This shaft carries a robot car's driven wheel, overhung from a single bush, and connects it to the last gear.

Distances run outward from the last gear's outer face.
- Gear: 2.2 mm bore, 1.8 mm wide, pressed on from the inner end. It must stop at 0.
- Bush: 3 mm bore, from 0.1 to 5.6 mm.
- An M3 washer follows, then a 0.6 mm DIN 6799 clip of size 2.3, from 6.25 mm.
- Wheel coupler: 3 mm bore, from 6.85 to 21.85 mm. Its M2.5 set screw presses on the shaft at 9.35 mm and must not slip round.
- Wheel load: 11 N at 17.6 mm, with 9 N sideways at 23.5 mm from the axis.
- Torque up to 0.20 N m, speed 530 rpm.
- Indoors, sometimes touched by damp hands.
- 10,000 a year.

Bending at the clip groove decides the material. There the shaft is 2.3 mm across and sees 11 × 11.35 + 9 × 23.5 = 336 N mm, which is about 280 MPa. This stress reverses with every turn, and the groove's sharp corners raise it about 2.5 times, to 700 MPa. Hardened 420 stainless at about 50 HRC yields only near 1,400 MPa, but its fatigue limit is some 600 to 700 MPa, so it has no margin for running long under the full side load. That load comes only in hard turns. Straight ahead the groove sees 11 × 11.35 = 125 N mm, about 105 MPa, or 260 MPa at its corners, which the steel carries with a wide margin. It also wears well in the bush and resists rust.

The shaft is turned, its flat is milled, and it is then hardened and ground. The journal is 2.97 mm, for 0.03 mm of play in the bush. The gear's seat is 2.23 mm, a press fit in the 2.2 mm bore. The step between them stops the gear and so sets the end play. The seat is 2.1 mm long, 0.3 mm more than the gear, which leaves room for the end chamfer.

The clip's groove is 0.65 mm wide. The last 8.5 mm has a flat 1 mm off the axis, so the set screw can't slip round. The shaft is 18.5 mm long in all and reaches 9.55 mm into the coupler.

The model, in build123d:

```python
"""Output shaft. z = 0 is its inner end, 2.1 mm inward of the gear's outer face; z points outward."""

from build123d import *

FACE_AT = 48.5
LEAD_IN = 0.3
WHEEL_W = 1.8
OUTPUT_BORE = 2.2
END_PLAY = 0.1
GEAR_PRESS = 0.03  # the plain seat that carries the torque, ground to h6, in a bore reamed to H7
COVER_FRONT = 3
SHAFT_D, SHAFT_PLAY, SHAFT_L, FLAT_L, FLAT_Y = 3, 0.03, 18.5, 8.5, 1
BUSH_L = 5
BUSH_FLANGE_T = 0.5
BUSH_AT = FACE_AT - COVER_FRONT
OUTPUT_GEAR_AT, SEAT_L = BUSH_AT - BUSH_FLANGE_T - END_PLAY - WHEEL_W, WHEEL_W + LEAD_IN
SHAFT_AT = OUTPUT_GEAR_AT - LEAD_IN
WASHER_AT, WASHER_T = BUSH_AT + BUSH_L + END_PLAY, 0.5
CLIP_AT = WASHER_AT + WASHER_T + END_PLAY / 2
GROOVE_D = 2.3
GROOVE_W = 0.65
UP = (Align.CENTER, Align.CENTER, Align.MIN)

with BuildPart() as shaft:
    # The output gear is pressed on its seat up to the journal's shoulder, which so sets the end float
    Cylinder((OUTPUT_BORE + GEAR_PRESS) / 2, SEAT_L, align=UP)
    with Locations((0, 0, SEAT_L)):
        Cylinder((SHAFT_D - SHAFT_PLAY) / 2, SHAFT_L - SEAT_L, align=UP)
    chamfer(shaft.edges().group_by(Axis.Z)[0] + shaft.edges().group_by(Axis.Z)[-1], LEAD_IN)
    with BuildSketch(Plane.XY.offset(CLIP_AT - SHAFT_AT)):
        Circle(SHAFT_D)
        Circle(GROOVE_D / 2, mode=Mode.SUBTRACT)
    extrude(amount=GROOVE_W, mode=Mode.SUBTRACT)
    with Locations((0, FLAT_Y, SHAFT_L)):
        Box(SHAFT_D, SHAFT_D, FLAT_L, align=(Align.CENTER, Align.MIN, Align.MAX), mode=Mode.SUBTRACT)

result = shaft.part
```
